Closes the rear of a servo motor and holds its rear bearing. Datum: shaft axis, and the stator stack's rear face as z = 0, rearward positive. Seen from the drive end, x points right and y up, and angles run anticlockwise from x.

- Stack: 79 mm square, its corners notched beyond x and y 26.8 for the motor's mounting screws, bore 74 × 1.5 deep; M4 tie bolts on an 84 mm circle at 58° and every 90° on, 4 mm dowel at 212°.
- Coil ends and their ring board: radius 35, to z 8.6; the board's bore is 47.
- Bearing 6202 (15 × 35 × 11): z 9 to 20, located both ways.
- Electronics housing: bears at z 22, bore 50, 3.5 long; four M4 on radius 29 at 45°. The protective earth comes from it over bare metal at z 22, and goes on to the motor's flange through toothed washers, 8 × 0.5, under the tie bolts' heads.
- Encoder: seat at z 25.5, two M2.5 at x = ±21.5; its pilot enters the bearing's bore by 1.5.
- A lead plug, 15.5 × 6, or 8.4 over its 9 mm wide latch, passes at y 30 with the latch outward.

The bearing brings 99 N radially and 305 N rearward. The housing weighs about 1 kg. IP55; 3,000 a year.

Bearing, housing and encoder must all run true to the stack, so I put their seats into one A380 die casting and turn it from both ends.

The front spigot is 73.97 mm and 1.3 long. From the rear I bore 35.02 mm for the bearing, up to a 1.5 mm lip with a 31 mm hole. A circlip in a 37 mm groove holds the other side; 305 N on its ring of about 113 mm² is under 3 MPa. The encoder's pilot uses the same bore, and the nose outside it, 49.94 mm, centres the housing.

The floor is 3.5 mm thick. Bosses tied to hub and wall lengthen the housing screws' threads to 10 mm. The tie bolts' heads sink into open pockets 4.8 deep, so the rear face stays free for the housing. That face is turned and left bare for the earth. Three of the ears without a bolt are cored out, and the fourth is cored smaller and reamed 12 deep for the dowel. A window of 18 × 9.2 mm lets the leads through with their plug on.

The part in CadQuery (millimetres):

```python
"""Rear shield. z = 0 is the stack's rear face, but z points to the drive end here: the brief's z 22 is -22.

REAR_BEARING_Z, FRAME_Z, CORE_Z, CLIP_Z and SHIELD_Z are measured from the motor's flange face instead.
"""

import math
import cadquery as cq


def polar(radius, angle):
    return radius * math.cos(math.radians(angle)), radius * math.sin(math.radians(angle))


def slope(angle):
    return math.tan(math.radians(angle))


PITCH = {2: 0.4, 2.5: 0.45, 3: 0.5, 4: 0.7, 5: 0.8, 16: 1.5}
CLEAR = {2: 2.4, 2.5: 2.9, 3: 3.4, 4: 4.5}
FLANGE_T = 8.5
TIE_CIRCLE, TIE_ANGLE = 84, 58
TIE_HOLES = [polar(TIE_CIRCLE / 2, TIE_ANGLE + 90 * k) for k in range(4)]
DOWEL_AT = polar(TIE_CIRCLE / 2, 270 - TIE_ANGLE)
DOWEL_D = 4
DOWEL_GRIP = 0.02
SPIGOT_D, SPIGOT_PLAY, ROOM_D = 74, 0.03, 71  # spigots centre flange, frame, stack and shield on each other
SPIGOT_R, SPIGOT_CHAMFER, PILOT_CHAMFER = (SPIGOT_D - SPIGOT_PLAY) / 2, 0.3, 0.4
REAR_BEARING = (15, 35, 11)
REAR_BEARING_Z = -62
SEAT_PLAY = 0.02
BODY_W, NOTCH_AT, NOTCH_R, BODY_EDGE_R = 79, 26.8, 5, 1
FRAME_Z, FRAME_L, BODY_DRAFT, STACK_SPIGOT_H = -FLANGE_T, 9.5, 1, 1.3
SHEET = 0.5
SHEETS = 64
END_SHEETS = 3
CORE_L = SHEET * SHEETS
CORE_Z = FRAME_Z - FRAME_L - END_SHEETS * SHEET
CLIP_Z = REAR_BEARING_Z - REAR_BEARING[2]
BORE_GROOVE = (37, 1.6)
SHIELD_Z, SHIELD_L, SHIELD_WALL = CORE_Z - CORE_L - END_SHEETS * SHEET, 22, 3.5
SHIELD_HUB_D, SHIELD_LIP_D, SHIELD_LIP_T, NOSE_D, NOSE_H = 42, 31, 1.5, 50, 3.5
NOSE_R, EAR_CORE, EAR_HOLES = (NOSE_D - 0.06) / 2, (5, 17), [polar(TIE_CIRCLE / 2, 90 * k - TIE_ANGLE) for k in range(3)]
SHIELD_DOWEL_DEPTH = 12
TIE_POCKET_R, TIE_POCKET_H, SHIELD_BOSS_D, SHIELD_BOSS_H = 4.3, 4.8, 8, 6.5
HOUSING_HOLES = [polar(29, 45 + 90 * k) for k in range(4)]
LEAD_WINDOW, LEAD_WINDOW_Y, LEAD_WINDOW_R = (18, 9.2), 29.8, (1.5, 4)  # the phase leads pass with their plug on
ENCODER_HOLES = [(-21.5, 0), (21.5, 0)]


def turned(*points):
    """A ring or disc about z from its half section: (radius, z)."""
    return cq.Workplane("XZ").polyline(points).close().revolve(360, (0, 0, 0), (0, 1, 0))


def drill_depth(size, depth):
    """The tap drill runs a pitch and a half past the thread."""
    return depth + 1.5 * PITCH[size]


def tapped(size, depth):
    """A blind thread below z = 0, with the tap drill's hole and point."""
    core, deep = (size - PITCH[size]) / 2, drill_depth(size, depth)
    return turned((0, 0), (size / 2, 0), (size / 2, -depth), (core, -depth), (core, -deep), (0, -deep - core * slope(31)))


def drilled(d, depth):
    """A blind hole below z = 0, with the drill's point."""
    return turned((0, 0), (d / 2, 0), (d / 2, -depth), (0, -depth - d / 2 * slope(31)))


def motor_section():
    notch = BODY_W - 2 * NOTCH_AT
    return (
        cq.Sketch()
        .rect(BODY_W, BODY_W)
        .rarray(BODY_W, BODY_W, 2, 2)
        .rect(notch, notch, mode="s")
        .reset()
        .vertices("not(<X or >X or <Y or >Y)")
        .fillet(NOTCH_R)
        .reset()
        .vertices("<X or >X or <Y or >Y")
        .fillet(BODY_EDGE_R)
        .reset()
    )


SHIELD_FLOOR, SHIELD_HUB_Z = SHIELD_WALL - SHIELD_L, REAR_BEARING_Z - SHIELD_Z + SHIELD_LIP_T


def lead_window():
    return (
        cq.Sketch()
        .rect(*LEAD_WINDOW)
        .vertices("<Y")
        .fillet(LEAD_WINDOW_R[0])
        .reset()
        .vertices(">Y")
        .fillet(LEAD_WINDOW_R[1])
        .reset()
    )


def shield_body():
    """The rear shield without its drilled holes and bore."""
    shield = cq.Workplane("XY").placeSketch(motor_section()).extrude(-SHIELD_L, taper=BODY_DRAFT)
    spigot, nose, end, c = SPIGOT_R, NOSE_R, -SHIELD_L - NOSE_H, SPIGOT_CHAMFER
    shield = shield.union(turned(
        (0, STACK_SPIGOT_H), (spigot - c, STACK_SPIGOT_H), (spigot, STACK_SPIGOT_H - c), (spigot, -1),
        (nose, -1), (nose, end + PILOT_CHAMFER), (nose - PILOT_CHAMFER, end), (0, end),
    ))
    room = turned(
        (0, STACK_SPIGOT_H), (ROOM_D / 2, STACK_SPIGOT_H), (ROOM_D / 2 - 0.6, SHIELD_FLOOR),
        (SHIELD_HUB_D / 2 + 0.4, SHIELD_FLOOR), (SHIELD_HUB_D / 2, SHIELD_HUB_Z), (0, SHIELD_HUB_Z),
    )
    shield = shield.cut(room.edges("<Z").fillet(1))

    # bosses, tied to hub and wall
    boss = (
        cq.Workplane("XY", origin=(math.hypot(*HOUSING_HOLES[0]), 0, SHIELD_FLOOR - 0.5))
        .placeSketch(cq.Sketch().circle(SHIELD_BOSS_D / 2 + 0.3).rect(16, 3.2).clean())
        .extrude(SHIELD_BOSS_H + 0.5, taper=2)
    )
    for k in range(4):
        shield = shield.union(boss.rotate((0, 0, 0), (0, 0, 1), 45 + 90 * k))
    shield = shield.union(
        cq.Workplane("XY", origin=(0, 0, SHIELD_FLOOR - 0.5))
        .pushPoints(ENCODER_HOLES)
        .circle(3.2)
        .extrude(4.5, taper=3)
    )

    # open pockets for the tie bolts' heads
    x, y = TIE_HOLES[0]
    pocket = (
        cq.Workplane("XY", origin=(x - TIE_POCKET_R + 10, y - TIE_POCKET_R + 10, TIE_POCKET_H - SHIELD_L))
        .placeSketch(cq.Sketch().rect(20, 20).vertices().fillet(TIE_POCKET_R).reset())
        .extrude(-TIE_POCKET_H - 1, taper=-2)
    )
    for k in range(4):
        shield = shield.cut(pocket.rotate((0, 0, 0), (0, 0, 1), 90 * k))

    # the ears without a tie bolt are cored out, one of them to be reamed for the dowel
    shield = shield.cut(
        cq.Workplane("XY").pushPoints(EAR_HOLES).circle(EAR_CORE[0] / 2).extrude(-EAR_CORE[1], taper=2)
    )
    shield = shield.cut(
        cq.Workplane("XY").pushPoints([DOWEL_AT]).circle(DOWEL_D / 2 - 0.2).extrude(-EAR_CORE[1], taper=2)
    )
    return shield.cut(
        cq.Workplane("XY", origin=(0, LEAD_WINDOW_Y, -SHIELD_L))
        .placeSketch(lead_window())
        .extrude(SHIELD_WALL + 1.5, taper=-1.5)
    )


SHIELD_BORE = [  # from the rear: radius, z
    ((REAR_BEARING[1] + SEAT_PLAY) / 2 + 0.5, -SHIELD_L - NOSE_H), ((REAR_BEARING[1] + SEAT_PLAY) / 2, -SHIELD_L - NOSE_H + 0.5), ((REAR_BEARING[1] + SEAT_PLAY) / 2, SHIELD_HUB_Z - SHIELD_LIP_T),
    (SHIELD_LIP_D / 2, SHIELD_HUB_Z - SHIELD_LIP_T), (SHIELD_LIP_D / 2, SHIELD_HUB_Z),
]
ENCODER_THREAD = 6.5

shield = shield_body().cut(turned((0, SHIELD_BORE[0][1]), *SHIELD_BORE, (0, SHIELD_HUB_Z)))
shield = shield.cut(
    cq.Workplane("XY", origin=(0, 0, CLIP_Z - SHIELD_Z)).circle(BORE_GROOVE[0] / 2).extrude(-BORE_GROOVE[1])
)
top = cq.Workplane("XY", origin=(0, 0, STACK_SPIGOT_H))
shield = shield.copyWorkplane(top).pushPoints(TIE_HOLES).hole(CLEAR[4])
shield = shield.copyWorkplane(top).pushPoints(HOUSING_HOLES).hole(4)
shield = shield.cut(drilled(DOWEL_D - DOWEL_GRIP, SHIELD_DOWEL_DEPTH).translate((*DOWEL_AT, 0)))
hole = tapped(2.5, ENCODER_THREAD).rotate((0, 0, 0), (1, 0, 0), 180)
for x, y in ENCODER_HOLES:
    shield = shield.cut(hole.translate((x, y, -SHIELD_L - NOSE_H)))

result = shield
```
